A lifting module's housing has a bore of 20 H9 from end to end, but its cylinder needs only the lower part. Something has to end it there.

- Seal the bore against air at 6 bar from below, which pushes with 188 N.
- A side port of 3.2 mm enters the bore; heights count from its centre. It must stay open, and the piston comes up to 5 mm below it.
- A stay from the cap above takes the push. Its shoulder, 8 mm across, stands at 26 mm height, 3.5 mm to the right of the bore's axis and 3.5 mm behind it, and has an M6 stud 12 mm long.
- It goes in from the top, past the bore's chamfered edge, and must come out the same way. A check valve on the side port keeps the air in the bore when the supply is off.
- 150 pieces a year.

The job asks for a sealed, removable piston that never moves. I turn it from 6061-T6 bar to 19.9 mm diameter, which slides into the bore by hand.

Its lower face lies 4 mm above the port's centre, 2.4 mm clear of the opening. With the stay's shoulder at 26 mm, that makes it 22 mm long. The length is useful: the stay stands 4.95 mm off the axis, so the 188 N tilt the plug with 0.93 N m, and a short disc would cock in the bore.

One O-ring of 17 x 2 mm sits in a groove 2.65 mm wide with a root of 17 mm, which squeezes it from 2 to 1.5 mm. The M6 thread is 13.5 mm deep and blind, so no air passes along it. It also serves to pull the plug out. Before the cap's screws are loosened, the lift must be secured and the bore vented: air held by the check valve can still drive out plug and stay with up to 188 N.

The model, in build123d:

```python
"""Bore plug. Ends the working length of the bore.

z = 0 is its lower face, 4 mm above the port's centre; x = y = 0 is the bore's axis.
Z_BORE_Y and the y of STAY_AT count from the housing's back face, with +y to the back.
"""

from build123d import *

Z = Vector(0, 0, 1)
CUT = Mode.SUBTRACT
HANGING = (Align.CENTER, Align.CENTER, Align.MAX)
G18 = 9.728  # pipe thread G1/8, ISO 228
THREAD = {3: (0.5, 2.5, 3.4, 6), 4: (0.7, 3.3, 4.5, 7.5), 5: (0.8, 4.2, 5.5, 9.5), 6: (1, 5, 6.6, 11), 8: (1.25, 6.8, 9, 15), G18: (0.907, 8.8), 10: (1, 9), 12: (1, 11), 16: (1, 15)}
Z_BORE, Z_BORE_Y = 20, -13.5  # sized to H9
PLUG_L = 22
STAY_AT = (3.5, -10)
ROD_STUD = 12


def on(point, normal=Z):
    return Plane(Vector(point), z_dir=normal).location


def hole(points, normal, d, depth):
    with Locations(*[on(p, normal) for p in points]):
        Cylinder(d / 2, depth, align=HANGING, mode=CUT)


def tapped(points, normal, size, depth):
    """A blind thread, drilled three pitches deeper."""
    pitch, core = THREAD[size][:2]
    hole(points, normal, size, depth)
    hole(points, normal, core, depth + 3 * pitch)


def turned(profile, mode=Mode.ADD):
    """Revolves a list of (radius, z) about z."""
    with BuildSketch(Plane.XZ) as half:
        Polygon(*profile, align=None)
    revolve(half.sketch, Axis.Z, mode=mode)


def groove(outer, root, start, end):
    return [(outer / 2, start), (root / 2, start), (root / 2, end), (outer / 2, end)]


Z_RING = (17, 2)
Z_RING_GROOVE = 2.65
PLUG_RING_AT = 3


def plug_profile():
    r = Z_BORE / 2 - 0.05
    return [(0, 0), (r - 0.5, 0), (r, 1), *groove(2 * r, Z_RING[0], PLUG_RING_AT, PLUG_RING_AT + Z_RING_GROOVE), (r, PLUG_L - 0.5), (r - 0.5, PLUG_L), (0, PLUG_L)]


with BuildPart() as part:
    turned(plug_profile())
    tapped([(STAY_AT[0], STAY_AT[1] - Z_BORE_Y, PLUG_L)], Z, 6, ROD_STUD + 1.5)

result = part.part
```
